Wound with 2,970 turns of 0.19 mm wire, this part carries a contactor's coil and guides the 12 mm steel plunger that slides 3.5 mm through it. Along the plunger's axis, measured from the panel, it fits between yokes at 15.85 and 35.8 mm that have 14.5 mm round openings, and between yoke legs 32 mm apart. The yokes are 32 mm wide, the rear one 1 mm thick and the front one 2 mm, and plates on the plunger close on their outer faces; the front one's halves leave a 6.6 mm gap for the return springs. Two return springs, 3.8 mm inside, stand on its front 13.05 mm either side of the axis and push with up to 1.7 N; 21.75 mm to the right it holds two contact strips, 3.4 x 0.3 mm, 3.2 mm above and below the axis, each pushed back against a seat at 41 mm with 3 N, and beside them two 0.8 mm component leads at 7.5 mm pitch, 23.05 mm from the axis. A wall stands 25.6 mm to the right, and from 38.2 mm forward, more than 5 mm above and below the axis, the housing's clasps stand at 24.55 mm; the coil reaches 120 °C, and we need 500,000 a year.

At 120 °C, next to a sliding fit, the part must keep its shape: glass-filled PBT, injection moulded, with two slides for the winding room and a pin from each end for the bore.

The tube is 14.2 mm outside and 12.2 mm inside, a 1 mm wall. Only the middle 10 mm of the bore is straight and guides the plunger with 0.1 mm a side; both ends open with draft so that the pins release. Short hubs centre the bobbin in the yokes' openings.

The rear flange is 1 mm thick. The front one is 1.6 mm, because two grooves 0.7 mm deep lead the wire's ends out past the turns. They widen from 1 mm toward the rim, the way the slide draws: the start's groove to 2.2 mm, and the finish's, whose wire leaves at 25° to the draw, to 7.6 mm. That leaves 17.35 mm of winding length.

Tapered pegs, 3.4 mm at the root, centre the return springs. A raised socket at the right grips each strip in a slot 3.3 mm wide and seats it at 41 mm, with a notch beside it for the component's lead.

CAD program (CadQuery, mm):

```python
"""Bobbin."""

from math import cos, radians, sin, tan
import cadquery as cq

PITCH = 8.7
COLUMNS = [k * PITCH for k in range(-2, 3)]
COIL_X = COLUMNS[4]
DRIVE_X = -PITCH / 2  # the plunger's axis, from the contactor's middle
DRAFT = 0.6
PLAY = 0.1
SLOPE = tan(radians(DRAFT))
CONTACT_GAP, OVERTRAVEL = 2.5, 1
STROKE = CONTACT_GAP + OVERTRAVEL
FLOOR_Z = 5.5
GRIP = 0.1
YOKE_T = 2
YOKE_W = 32
YOKE_FRONT = 37.8
ARMATURE_T = 2
SHIM_T, REAR_GAP = 0.1, 0.25
PAD_T = 2
PAD_SQUEEZE = 0.25
YOKE_BACK = FLOOR_Z + PAD_T * (1 - PAD_SQUEEZE)
INNER_T = 1
INNER_R = 0.6
BORE_D = 12.2
BORE_LAND = 10
CORE_D = 14.2
COIL_D = 31.2
BOBBIN_H = 32
BOBBIN_T = (1, 1.6)
HUB_H = (0.8, 1.6)
COIL_WIRE = 0.19
REAR_ARMATURE_Z = YOKE_BACK + YOKE_T + REAR_GAP + STROKE
PLUNGER_Z = (REAR_ARMATURE_Z + ARMATURE_T, YOKE_FRONT + STROKE + SHIM_T)  # the plunger's shoulders, at rest; its end plates bear on them
INNER_Z = PLUNGER_Z[0] + SHIM_T
BOBBIN_Z = (INNER_Z + INNER_T, YOKE_FRONT - YOKE_T)
COIL_Z = (BOBBIN_Z[0] + BOBBIN_T[0], BOBBIN_Z[1] - BOBBIN_T[1])
LEAD_D = 0.8
LEAD_PITCH = 7.5
CRANK_X = 1.3
BLADE_T = 0.3
BLADE_TAIL_W = 3.4
BLADE_Y = (LEAD_PITCH - LEAD_D - BLADE_T) / 2
STAND_X, SOCKET_X, SOCKET_W, SOCKET_Z, LEAD_SLOT = (16.3, 18.3), 24.3, 10.4, (38, 41), (1.2, 1)
GROOVE_W = 1
GROOVE_MOUTH = 2.4
GROOVE_DEPTH = 0.7
POST_X, START_Y, FINISH_R, FINISH_ANGLE = COIL_X - DRIVE_X, 7.5, (COIL_D - COIL_WIRE) / 2, 25
FINISH_X, FINISH_Y = FINISH_R * sin(radians(FINISH_ANGLE)), -FINISH_R * cos(radians(FINISH_ANGLE))
START_PATH = [(0, START_Y), (POST_X, START_Y)]
FINISH_PATH = [(FINISH_X, FINISH_Y), (POST_X, FINISH_Y + (POST_X - FINISH_X) * tan(radians(FINISH_ANGLE)))]
RETURN_X = 1.5 * PITCH
RETURN_PEG = (3.4, 1.8)


def span(size, middle=0):
    return middle - size / 2, middle + size / 2


def block(x, y, z):
    """A rectangular pad or pocket."""
    return (
        cq.Workplane("XY", origin=(x[0], y[0], z[0]))
        .box(x[1] - x[0], y[1] - y[0], z[1] - z[0], centered=False)
    )


length = BOBBIN_Z[1] - BOBBIN_Z[0] + sum(HUB_H)
lean, flare = STAND_X[1] * SLOPE, (length - BORE_LAND) / 2

bobbin = (
    block(span(YOKE_W), span(BOBBIN_H), BOBBIN_Z)
    .edges("|X and <Z")
    .chamfer(INNER_R - 2 * PLAY)
    .union(block((0, STAND_X[1]), span(BOBBIN_H), (COIL_Z[1], BOBBIN_Z[1])))
)

# The winding space widens toward the rim on both sides
winding = (
    cq.Workplane("XZ")
    .polyline([
        (-STAND_X[1], COIL_Z[0] - lean),
        (0, COIL_Z[0]),
        (STAND_X[1], COIL_Z[0] - lean),
        (STAND_X[1], COIL_Z[1] + lean),
        (0, COIL_Z[1]),
        (-STAND_X[1], COIL_Z[1] + lean),
    ])
    .close()
    .extrude(BOBBIN_H, both=True)
)
bobbin = bobbin.cut(winding)

# The socket holds the contact strips, whose rear ends take the coil's wire, clear of the winder, and a component's lead beside each
bobbin = bobbin.union(block(STAND_X, span(SOCKET_W), (BOBBIN_Z[1], SOCKET_Z[0])))
bobbin = bobbin.union(block((STAND_X[0], SOCKET_X), span(SOCKET_W), SOCKET_Z))
slot_x, slot_y = span(BLADE_TAIL_W - GRIP, POST_X), span(BLADE_T, BLADE_Y)
slot = block(slot_x, slot_y, SOCKET_Z).union(
    block(span(LEAD_SLOT[0], POST_X + CRANK_X), (slot_y[1], slot_y[1] + LEAD_SLOT[1]), SOCKET_Z)
)
bobbin = bobbin.cut(slot).cut(slot.mirror("XZ"))

# Grooves take the wire's ends under the turns and the tape; they open toward the rim, and set the sense of winding
groove_plane = cq.Plane(origin=(0, 0, COIL_Z[1]), xDir=(1, 0, SLOPE), normal=(-SLOPE, 0, 1))
for s, ((x, y), (far_x, far_y)) in ((1, START_PATH), (-1, FINISH_PATH)):
    half, mouth = s * GROOVE_W / 2, s * GROOVE_MOUTH / 2
    groove = (
        cq.Workplane(groove_plane)
        .polyline([(x, y - half), (far_x, far_y - mouth), (far_x, y + mouth), (x, y + half)])
        .close()
        .extrude(GROOVE_DEPTH, both=True)
    )
    bobbin = bobbin.cut(groove)

# Hubs that sit in the yokes' notches
bottom, top = BOBBIN_Z[0] - HUB_H[0], BOBBIN_Z[1] + HUB_H[1]
core = (
    cq.Workplane("XZ")
    .polyline([
        (0, bottom),
        ((CORE_D - PLAY) / 2, bottom),
        (CORE_D / 2, BOBBIN_Z[0]),
        (CORE_D / 2, BOBBIN_Z[1]),
        ((CORE_D - PLAY) / 2, top),
        (0, top),
    ])
    .close()
    .revolve(360, (0, 0, 0), (0, 1, 0))
)

# The plunger runs on a straight land; the bore's ends have draft
bore = (
    cq.Workplane("XZ")
    .polyline([
        (0, bottom),
        (BORE_D / 2 + flare * SLOPE, bottom),
        (BORE_D / 2, bottom + flare),
        (BORE_D / 2, top - flare),
        (BORE_D / 2 + flare * SLOPE, top),
        (0, top),
    ])
    .close()
    .revolve(360, (0, 0, 0), (0, 1, 0))
)
bobbin = bobbin.union(core).cut(bore)

for x in span(2 * RETURN_X):
    peg = cq.Solid.makeCone(
        RETURN_PEG[0] / 2, RETURN_PEG[0] / 2 - 2 * PLAY, RETURN_PEG[1], pnt=cq.Vector(x, 0, BOBBIN_Z[1])
    )
    bobbin = bobbin.union(cq.Workplane(obj=peg))

result = bobbin
```
